A small motor's rotor turns at 60,000 rpm and needs a place at its front end where metal can be taken away to balance it. The shaft has a 7.02 mm ground seat there, 3.6 mm long behind a 10.5 mm shoulder; 4 mm behind that shoulder the magnets begin, on a thinner 6.52 mm length over which the ring must slide to reach its seat. Bearings with a 12 mm bore are later passed over the finished rotor, and the ring must not draw off the magnets' field.

The ring has to hold by itself at speed, next to magnets. Titanium grade 5 is strong and not magnetic, so it leaves the field alone, and a plain ring can be turned from bar and ground in its bore.

The bore is 7 mm, which presses onto the 7.02 mm seat with 0.02 mm of interference. The hoop stress can't exceed 114,000 x 0.02 / 7 = 326 MPa, well under the metal's yield of about 830 MPa. On its way there the ring clears the 6.52 mm length by 0.48 mm, so it is pressed only over the last few millimetres. Chamfers of 0.3 mm lead it on.

It fills the 4 mm between shoulder and magnets. At 11.2 mm outside it lets the 12 mm bearings pass and leaves 2.1 mm of wall to take balancing cuts from.

The model, in FreeCAD:

```python
"""Front balance ring."""

import FreeCAD as App
import Part
from FreeCAD import Vector

EDGE = 0.2
BORE_EDGE = 0.3
ROTOR_D = 11.2
FRONT_BALANCE_BORE = 7
BALANCE_L = 4


def rims(shape, d):
    """The circular edges of diameter d."""
    return [e for e in shape.Edges
            if isinstance(e.Curve, Part.Circle) and abs(2 * e.Curve.Radius - d) < 1e-6]


balance = Part.makeCylinder(ROTOR_D / 2, BALANCE_L)
balance = balance.cut(Part.makeCylinder(FRONT_BALANCE_BORE / 2, BALANCE_L + 2, Vector(0, 0, -1)))
balance = balance.makeChamfer(EDGE, rims(balance, ROTOR_D))
balance = balance.makeChamfer(BORE_EDGE, rims(balance, FRONT_BALANCE_BORE))

result = balance
Part.show(result)
```
